The control cabinet under an inspection machine needs a bottom. It keeps dirt and hands out, carries a few kilograms of cable and lets cooling air in. All positions are from the cabinet's centre; heights are from the room's floor.

- It fits against the undersides of four rails, 112 mm up. The rails are 40 mm wide, with centrelines at x ±548 and y ±523.
- Legs 80 mm square stand at (±520, ±495), turned 45°. Their foot plates reach down to 100 mm, and nothing may hang lower.
- Motor drives and a computer stand in a row from x −440 to 410 and y −470 to −320, with their undersides about 275 mm up. They draw air from below; a 120 mm fan at the rear pulls it out.
- The room is wiped down with water and detergent.
- 20 a year.

This is a flat cover with almost no load, so it is one laser-cut sheet of 304 stainless, 3 mm thick, with no folds. It measures 1,096 by 1,046 mm, which puts its edges on the rails' centrelines: 20 mm of overlap along each rail for a weld. It stays 9 mm above the foot plates' undersides.

At each corner a notch follows the turned leg's foot plate on three sides, 5 mm off it, and runs out under the rails. So the sheet goes on from below after the frame is welded; those 5 mm are filled with silicone once the sheet is welded on. Corners cut straight at 45°, 129 mm each way, would leave a slit at each leg, 11 mm wide, wider still at its ends and over 100 mm long, that lets in dirt and a finger. Even a straight cut only 5 mm off the leg would leave a hole about 11 mm across at each of its ends, between leg and rail.

Air enters through 24 slots, 100 by 6 mm at 30 mm pitch, from y −450 to −350, within the depth of the drives. Together they open about 142 cm², more than the 120 mm fan's own opening, so the floor doesn't throttle it. The laser cuts them in the same run as the outline.

CAD program (build123d, mm):

```python
"""Cabin floor. z = 0 is the sheet's underside, 109 mm above the room's floor."""

import math
from collections import namedtuple
from build123d import *

THICK = 3
CABIN_X, CABIN_Y, CHAMFER = 595, 570, 90  # half length, half width
PANEL_DEPTH = 27
Tube = namedtuple("Tube", "w h wall r")
CABIN_LEG, UPPER_RAIL = Tube(80, 80, 6, 8), Tube(40, 80, 6, 8)
LEG_INSET = CHAMFER / 2 + (THICK + CABIN_LEG.w / 2) * math.cos(math.radians(45))
LEG_GAP = 5  # round each leg's foot plate, filled with silicone after welding
RAIL_INSET = PANEL_DEPTH + UPPER_RAIL.w / 2
CONTROL_Y = -320
CUT = Mode.SUBTRACT


def rounded_path(points, offset=0.0, closed=False):
    """Lines and arcs through corners (x, y) or (x, y, radius), offset to the left."""
    spots, count, stops = [Vector(*p[:2]) for p in points], len(points), []
    for k, corner in enumerate(spots):
        before = (corner - spots[k - 1] if k or closed else spots[1] - corner).normalized()
        after = (spots[(k + 1) % count] - corner).normalized() if closed or k < count - 1 else before
        left, left_after = Vector(-before.Y, before.X), Vector(-after.Y, after.X)
        if len(points[k]) < 3:
            stops.append([corner + left * offset])
            continue
        angle = math.atan2(before.cross(after).Z, before.dot(after))
        radius, lead = math.copysign(points[k][2], angle), points[k][2] * math.tan(abs(angle) / 2)
        centre = corner - before * lead + left * radius
        stops.append([centre - way * (radius - offset) for way in (left, (left + left_after).normalized(), left_after)])
    edges = []
    for k, stop in enumerate(stops):
        if len(stop) == 3:
            edges.append(Edge.make_three_point_arc(*stop))
        if (closed or k < count - 1) and (stops[(k + 1) % count][0] - stop[-1]).length > 1e-6:
            edges.append(Edge.make_line(stop[-1], stops[(k + 1) % count][0]))
    return edges


def upward(face):
    return face if face.normal_at().Z > 0 else -face


def outline(*points):
    return upward(Face(Wire(rounded_path(points, closed=True))))


def four_corners(*points):
    """An outline that is symmetric both ways, from the corners of its first quarter."""
    half = [*points, *((-p[0], *p[1:]) for p in points[::-1])]
    return outline(*half, *((-p[0], -p[1], *p[2:]) for p in half))


with BuildPart() as piece:
    with BuildSketch():
        add(four_corners((CABIN_X - RAIL_INSET, CABIN_Y - RAIL_INSET)))
        with GridLocations(2 * (CABIN_X - LEG_INSET), 2 * (CABIN_Y - LEG_INSET), 2, 2):  # notches for the turned legs
            RectangleRounded(CABIN_LEG.w + 2 * LEG_GAP, CABIN_LEG.h + 2 * LEG_GAP, CABIN_LEG.r + LEG_GAP, rotation=45, mode=CUT)
        with Locations((0, CONTROL_Y - 80)), GridLocations(30, 0, 24, 1):
            SlotOverall(100, 6, rotation=90, mode=CUT)  # cooling air for the drives
    extrude(amount=THICK)

result = piece.part
```
